- Right-hand one of two doors on a toy cupboard; opens outward to 90 degrees.
- Opening: 295 mm high. The doors meet at its centre line. This door's pivot axis is 116.5 mm to the right of that line, 8 mm from the upright.
- Steel clips, 9 mm wide inside, grip the two hinge-side corners. They turn on 4 mm pins and hold the door 3.5 mm above the sill. Pin tips reach 4.5 mm into the door. Each clip has a screw 9 mm from the axis, 9.5 mm from the door's end.
- The hinge bracket's steel face is 6 mm from the axis, towards the upright.
- Catch: magnetic, 4 N, centred 86 mm from the axis, 11 mm below the opening's top. Its strike, on the inner face, has holes 33 mm apart.
- A turned knob takes a 4 mm screw.
- Gaps under 5 mm; opens at no more than 10 N; 90 N pull on the knob.
- 10,000 a year.

The clips call for a 9 mm leaf. MDF, routed and painted, gives it a smooth face and edges.

The door is 119 mm wide: 116.5 to the centre line, plus 4 beyond the pivot, less half of a 3 mm gap. The 4 mm heel is the critical size. With edges rounded to 1.5 mm its corner swings at 5.4 mm and clears the bracket's face at 6. A 5 mm heel would rub. The shut gap beside the upright is then 4 mm, too narrow for a finger. The height of 287.5 mm leaves 4 mm at the top.

The pin holes are 4.5 mm wide and 5 mm deep, so the pins never touch the MDF and the clips carry the load.

The knob's hole is 86 mm from the pivot, in line with the catch, so the pull equals the catch's own force: 4 N, against the 10 allowed. It is countersunk from inside at mid-height. Pilot holes for clips and strike are 7 mm deep and stay hidden from the front.

The part in OpenSCAD (millimetres):

```openscad
// Right door.

$fn = 96;

T = 9;
EASE = 1.5;
WIDTH = 525;
OPENING = 295;  // height of the door openings
GAP = 3;
PIVOT_SET = 4;
END_FLOAT = 0.5;
CLIP_L = 18;
CLIP_T = 1.5;
CLIP_SCREW_Z = 9.5;
BRACKET_T = 2;
PIN_ROOM = 5;
CATCH_PITCH = 33;
CATCH_AXIS = 11;
PULL_X = 86;
PILOT3 = 2;  // 3 mm wood screws
CLEAR4 = 4.5;
HEAD4 = 8;
SHORT_PILOT = 7;
BAY = (WIDTH - 3 * T) / 2;
PIVOT_OUT = T / 2 + CLIP_T + BRACKET_T;  // from the upright: the clip lies flat on the bracket when the door is square open
PIVOT_X = BAY / 2 - PIVOT_OUT;
DOOR_Z = BRACKET_T + CLIP_T;
DOOR_H = OPENING - 2 * DOOR_Z - END_FLOAT;
DOOR_W = PIVOT_X + PIVOT_SET - GAP / 2;
PAIR = [-1, 1];
CATCH_HOLES = [for (i = PAIR) i * CATCH_PITCH / 2];
DOOR_STRIKE_Z = OPENING - CATCH_AXIS - DOOR_Z;
eps = 0.01;

module eased_rect(size) {
    offset(r = EASE) offset(delta = -EASE) square(size, center = true);
}

// A board with its front and back edges eased and its corners mitred.
module board(width) {
    intersection() {
        translate([0, 0, -eps])
            linear_extrude(DOOR_H + 2 * eps)
                eased_rect([width, T]);
        translate([-width / 2 - eps, 0, DOOR_H / 2])
            rotate([90, 0, 90])
                linear_extrude(width + 2 * eps)
                    eased_rect([T, DOOR_H]);
    }
}

// Places a tool on the +y face, with its z axis into the door.
module on_face(x, z) {
    translate([x, T / 2, z]) rotate([90, 0, 0]) children();
}

module hole(d, depth) {
    translate([0, 0, -eps]) cylinder(d = d, h = depth + eps);
}

// 90 degree countersink on a through hole
module csk_hole(d, head) {
    hole(d, T + eps);
    translate([0, 0, -eps])
        cylinder(r1 = head / 2 + eps, r2 = 0, h = head / 2 + eps);
}

// A leaf about its pivot axis; it reaches toward +x (1) or -x (-1).
module door(width, reach) {
    difference() {
        translate([reach * (width / 2 - PIVOT_SET), 0, 0]) board(width);

        // pivot pin holes, bottom and top
        for (z = [-eps, DOOR_H - PIN_ROOM])
            translate([0, 0, z]) cylinder(d = CLEAR4, h = PIN_ROOM + eps);

        // clip screws
        for (z = [CLIP_SCREW_Z, DOOR_H - CLIP_SCREW_Z])
            on_face(reach * CLIP_L / 2, z) hole(PILOT3, SHORT_PILOT);
    }
}

reach = -1;

difference() {
    door(DOOR_W, reach);

    on_face(reach * PULL_X, DOOR_H / 2) csk_hole(CLEAR4, HEAD4);

    for (x = CATCH_HOLES)
        on_face(reach * PULL_X + x, DOOR_STRIKE_Z) hole(PILOT3, SHORT_PILOT);
}
```
